This is the port propeller of a small twin-screw boat that should make 1 m/s loaded.

Datum: the hub's forward face on the shaft axis; distances run aft.
- It turns anticlockwise, seen from astern, to drive ahead; it also runs in reverse.
- Motor: 0.04 N m at 5,000 rpm, 0.10 N m peak.
- Shaft: 3.95 mm, with a cross pin 1.5 mm thick and 8 mm long, centred at 2.25.
- A washer 9 mm across is clamped on the shaft at 13.3. The hub must stay free by a few tenths.
- A guard ring round it has a bore of at least 51 mm.
- It meets weed, gravel and fresh water, and anglers replace it themselves.
- 4,000 a year.

Without slip, a 32 mm pitch at 5,000 rpm gives 2.7 m/s. That allows for the heavy slip of a small propeller pushing a loaded boat; the speed is to be tested.

Three blades reach a diameter of about 45 mm and leave 3 mm inside the guard for a strand of weed. Seen from astern they are widest, 16 mm, at a radius of 13 mm. Measured along the shaft, they thin from about 2.3 mm at the hub to 1 mm at the tip. Both faces are curved alike, so it also works in reverse. Nylon bends on a stone where a brittle plastic would chip.

Seen along the shaft the blades do not overlap, so a mould that opens that way can form them without slides.

The hub is 11 mm across and 13 mm long, which leaves 0.3 mm of float under the washer. A slot 3 mm deep in its forward face drops over the cross pin and takes the torque, so the nut doesn't have to.

CAD program (CadQuery, mm):

```python
"""Left propeller."""

import math
import cadquery as cq

SHAFT_D = 4
HUB_D, HUB_L, PROP_PITCH, BLADES, DRIVE_PIN, DRIVE_SLOT = 11, 13, 32, 3, 1.5, 3
BLADE_ROWS = [(4, 7.5, 2.4), (8, 11, 2.2), (13, 16, 1.8), (18, 15, 1.4), (21, 9.5, 1.2), (22.4, 3.5, 1)]  # radius, width, thickness


def tan(degrees):
    return math.tan(math.radians(degrees))


def blade_chord(radius, width):
    """Half a blade's width, and how far its edges lie off the hub's middle."""
    return width / 2, width / 2 * PROP_PITCH / (2 * math.pi * max(radius, 6))


def make_propeller():
    sections = []
    for radius, width, thick in BLADE_ROWS:
        u, v = blade_chord(radius, width)
        section = (
            cq.Workplane("YZ", origin=(radius, 0, HUB_L / 2))
            .moveTo(-u, -v + 0.4)
            .threePointArc((0, thick / 2), (u, v + 0.4))
            .lineTo(u, v - 0.4)
            .threePointArc((0, -thick / 2), (-u, -v - 0.4))
            .close()
        )
        sections.append(section.val())
    blade = cq.Workplane(obj=cq.Solid.makeLoft(sections))

    end_r = HUB_D / 2 - HUB_L / 2 * tan(1)
    propeller = (
        cq.Workplane("XZ")
        .polyline([(0, 0), (end_r, 0), (HUB_D / 2, HUB_L / 2), (end_r, HUB_L), (0, HUB_L)])
        .close()
        .revolve(360, (0, 0), (0, 1))
    )
    for i in range(BLADES):
        propeller = propeller.union(blade.rotate((0, 0, 0), (0, 0, 1), i * 360 / BLADES))

    bore = cq.Workplane("XY").circle((SHAFT_D + 0.1) / 2).extrude(HUB_L)
    slot = cq.Workplane("XY").rect(8.6, DRIVE_PIN + 0.15).extrude(DRIVE_SLOT, taper=0.6)
    return propeller.cut(bore).cut(slot)


result = make_propeller().mirror("XZ")
```
